- Closes the rear of a small electric actuator and draws heat from its motor driver chip.
- Datum: centre of the cover's outer face; "far" is the side away from the cable.
- Housing: recess 42 wide, 29.6 high, 4 deep, corner radius 3.5, with a ledge behind it. On the cable side the recess is 1.7 narrower beyond 9.7 above and below centre, with 30° slopes leading in. The cover must lie flush.
- Four M2.5 cap screws at ±16 and ±11 clamp the cover and the housing to the body. Heads are 4.5 across and 2.5 high, and may not stand out.
- Chip: 7 x 5, centred 7 to the far side and 3.3 up. The soft thermal pad on it, once squeezed, ends 5.3 inside the outer face.
- Screw heads on the circuit board come to 5.8 inside the outer face.
- Indoors, IP40; 1,500 a year.

The cover has to conduct heat and carry four screw heads within 4 mm, so it is aluminium 6061-T6, milled from flat bar in two set-ups and anodised.

Its outline follows the recess with 0.1 mm of gap all round. The two steps on the cable side also make the outline asymmetric, so the cover goes in one way only. That matters because the pad sits off centre.

A plate that fills the recess ends 1.3 mm short of the pad. A boss of 9 x 7 mm closes this distance, 1 mm larger than the chip on every side. The rest of the plate stays at 4 mm, which keeps it 1.8 mm away from the board's screw heads.

The tie screws sit in counterbores 4.8 mm across and 2.5 mm deep, so the heads end flush and 1.5 mm of metal remains under them. The outer edge has a 0.2 mm chamfer.

CAD program (CadQuery, mm):

```python
"""Rear cover."""

import math
import cadquery as cq

CLEAR = {2: 2.3, 2.5: 2.8, 3: 3.4, 4: 4.3, 5: 5.5}
NOSE_X, BODY_L, HOUSING_L, BODY_H = -14, 65, 48, 32
SEAM_X = NOSE_X - BODY_L
REAR_X = SEAM_X - HOUSING_L
MID_Z = BODY_H / 2
LEAD_SLOT_Z = 19.3
ROOM_R = 3.5
RECESS_W, RECESS_H, COVER_T, COVER_PLAY = 42, 29.6, 4, 0.2  # the cover is let into the housing
RECESS_STEP, RECESS_STEP_Z, RECESS_SLOPE = 1.7, 9.7, 30  # two steps clear the screws in the housing's wall on the cable side, and let the cover in one way only
TIE_Y = 16
TIE_Z = 11
TIE_SINK_D = 4.8
TIE_SINK = 2.5
CARRIER_T = 4
BOARD_T = 1.6
BOARD_R = 1
LONG_POST = 25
SHORT_POST = 8
ENCODER_X = SEAM_X - CARRIER_T - LONG_POST - BOARD_T
DRIVE_X = ENCODER_X - SHORT_POST - BOARD_T
BRIDGE_AT, BRIDGE_SIZE, PAD_T, HEAT_BOSS = (7, LEAD_SLOT_Z - MID_Z), (7, 5, 1), 1.5, (9, 7)
HEAT_BOSS_H = DRIVE_X - BRIDGE_SIZE[2] - PAD_T - (REAR_X + COVER_T)


def recess_outline(play=0):
    """The cover's recess, about the middle of the housing."""
    side, top, slope = (RECESS_W - play) / 2, (RECESS_H - play) / 2, RECESS_STEP / math.tan(math.radians(RECESS_SLOPE))
    upper = [(side, top), (RECESS_STEP - side, top), (RECESS_STEP - side, RECESS_STEP_Z), (-side, RECESS_STEP_Z - slope)]
    return upper + [(x, -y) for x, y in reversed(upper)]


heat_boss = (
    cq.Workplane("XY", origin=(*BRIDGE_AT, COVER_T))
    .rect(*HEAT_BOSS)
    .extrude(HEAT_BOSS_H)
    .edges("|Z")
    .fillet(BOARD_R)
)

cover = (
    cq.Workplane("XY")
    .polyline(recess_outline(COVER_PLAY))
    .close()
    .extrude(COVER_T)
    .edges("|Z")
    .fillet(ROOM_R)
    .faces("<Z")
    .edges()
    .chamfer(COVER_PLAY)
    .union(heat_boss)
    .faces("<Z")
    .workplane(origin=(0, 0, 0))
    .rarray(2 * TIE_Y, 2 * TIE_Z, 2, 2)
    .cboreHole(CLEAR[2.5], TIE_SINK_D, TIE_SINK)
)

result = cover
```
